We need 1,200 carriages a year for a ball screw slide. Each joins a guide block to a ball nut and carries the load on top. Measure from the screw axis (x across, z up) and from the carriage's front face (y).

- Guide block: 27 mm wide, 45.4 mm long, its top at z = -16. Four M3 threads, 3.5 mm deep, on a 20 mm square centred at y = 23.5.
- Nut: body 28 mm, reaching 37 mm forward from its flange's seat at y = 60. Six M5 screws on a 38 mm circle, at 0 and ±45 degrees from horizontal on both sides. The screw is 16 mm thick.
- Load face at z = 20: four M4 on a 25 mm square centred at y = 31.5.
- Either side, at x = ±24: two M3 for a switch flag, at y = 30, z = ±5.

Worst load: 31 N m of roll about the rail, and 680 N along the screw, or an estimated 2.4 kN in a blow on a stop. Dry, indoors.

The difficulty is that two of the block's four screws lie straight below the nut. I reach them from the top through four 6.2 mm holes, 33 mm deep, which leave 3 mm under the heads. Two of these holes cross the nut's bore, so the block is screwed on first, with low button heads that stay clear of the nut. In roll, the two screws on the lifting side take about 31,000 / (2 × 23.5) = 660 N each, which M3 carries.

It is milled from 6061-T6, 48 × 60 × 40 mm. The access holes are drilled in solid metal and the 28 mm nut seat is bored across them last, 38 mm deep. A 20 mm hole continues for the screw. Between nut and block 2 mm of metal is left.

A pocket 4 mm deep and 27.15 mm wide takes the block. Its flank at -x locates, and the other has 0.15 mm of room. It ends at y = 48, short of the M5 threads. The flag's threads are on both sides, so one carriage suits either hand.

The model, in build123d:

```python
"""Carriage. About the screw axis; y = 0 is the front face, away from the nut's flange."""

from collections import namedtuple
from math import cos, radians, sin
from build123d import *

AXIS_H = 49                                         # screw axis
EDGE, CORNER_R = 0.5, 1                             # chamfers and corners of the milled pieces
LEAD_IN = 0.3                                       # chamfer of a channel or of a shallow seat
ROOM = 0.15                                         # a piece is pushed against one flank of its channel; this is left at the other
Metric = namedtuple("Metric", "d pitch core clear cbore head key")
M3 = Metric(3, 0.5, 2.5, 3.4, 6.2, 5.5, 2.5)
M4 = Metric(4, 0.7, 3.3, 4.5, 7.5, 7, 3)
M5 = Metric(5, 0.8, 4.2, 5.5, 9.5, 8.5, 4)
BEAM_H = 20
BLOCK_W = 27
BLOCK_TOP = 13
BLOCK_HOLES = 20
NUT_D = 28
FLANGE_PCD = 38
CARRIAGE_W, CARRIAGE_L, CARRIAGE_H = 48, 60, 40
BLOCK_AT, TOOL_AT, TOOL_HOLES = 23.5, 31.5, 25      # hole patterns, from the front face
TOOL_TAP = (7.6, 8.8)                               # thread and drill depth
SCREW_HOLE_D = 20
NUT_BORE_L = 38
NUT_TAP = (9.3, 10.6)
BLOCK_SEAT = BEAM_H + BLOCK_TOP - AXIS_H            # below the axis
BLOCK_FLOOR = 3                                     # under the block screws' heads
POCKET_W, POCKET_L, POCKET_R = BLOCK_W + ROOM, 48, 2.5           # its flank on -x locates the block
FLAG_HOLES = 10
FLAG_TAP = (6.2, 7.5)


def polar(radius, angle):
    return radius * cos(radians(angle)), radius * sin(radians(angle))


NUT_HOLES = [polar(FLANGE_PCD / 2, side + angle) for side in (0, 180) for angle in (-45, 0, 45)]      # across, up
HANGING = (Align.CENTER, Align.CENTER, Align.MAX)
FROM_EDGE = (Align.CENTER, Align.MIN)


def tapped_hole(size, thread, drill):
    CounterBoreHole(size.core / 2, size.d / 2, thread, drill)


def sunk_hole(size, sink, depth=None):
    CounterBoreHole(size.clear / 2, size.cbore / 2, sink, depth)


def seat(d, depth, edge=EDGE):
    """A bore with its lead-in."""
    Cylinder(d / 2, depth, align=HANGING, mode=Mode.SUBTRACT)
    Cone(d / 2, d / 2 + edge, edge, align=HANGING, mode=Mode.SUBTRACT)


def rims(part):
    """The edges round the lowest and the highest face."""
    levels = part.edges().group_by(Axis.Z)
    return levels[0] + levels[-1]


with BuildPart() as part:
    with BuildSketch():
        RectangleRounded(CARRIAGE_W, CARRIAGE_L, CORNER_R, align=FROM_EDGE)
    extrude(amount=CARRIAGE_H / 2, both=True)
    chamfer(rims(part), EDGE)
    with BuildSketch(Plane.XY.offset(BLOCK_SEAT)), Locations((ROOM / 2, 0)):            # MGN12H block
        RectangleRounded(POCKET_W, 2 * POCKET_L, POCKET_R)
    extrude(amount=-CARRIAGE_H, mode=Mode.SUBTRACT)
    with BuildSketch(Plane.XY.offset(-CARRIAGE_H / 2)), Locations((ROOM / 2, 0)):       # its lead-in
        RectangleRounded(POCKET_W + 2 * LEAD_IN, 2 * (POCKET_L + LEAD_IN), POCKET_R + LEAD_IN)
    extrude(amount=LEAD_IN, taper=45, mode=Mode.SUBTRACT)
    with Locations((0, BLOCK_AT, CARRIAGE_H / 2)), GridLocations(BLOCK_HOLES, BLOCK_HOLES, 2, 2):
        sunk_hole(M3, CARRIAGE_H / 2 - BLOCK_SEAT - BLOCK_FLOOR)
    with Locations((0, TOOL_AT, CARRIAGE_H / 2)), GridLocations(TOOL_HOLES, TOOL_HOLES, 2, 2):
        tapped_hole(M4, *TOOL_TAP)
    with Locations(Location((0, CARRIAGE_L, 0), (-90, 0, 0))):
        seat(NUT_D, NUT_BORE_L)                             # DIN 69051 nut
        Hole(SCREW_HOLE_D / 2)
        with Locations(*NUT_HOLES):
            tapped_hole(M5, *NUT_TAP)
    for side in (-1, 1):
        with Locations(Location((side * CARRIAGE_W / 2, CARRIAGE_L / 2, 0), (0, side * 90, 0))):
            with GridLocations(FLAG_HOLES, 0, 2, 1):
                tapped_hole(M3, *FLAG_TAP)

result = part.part
```
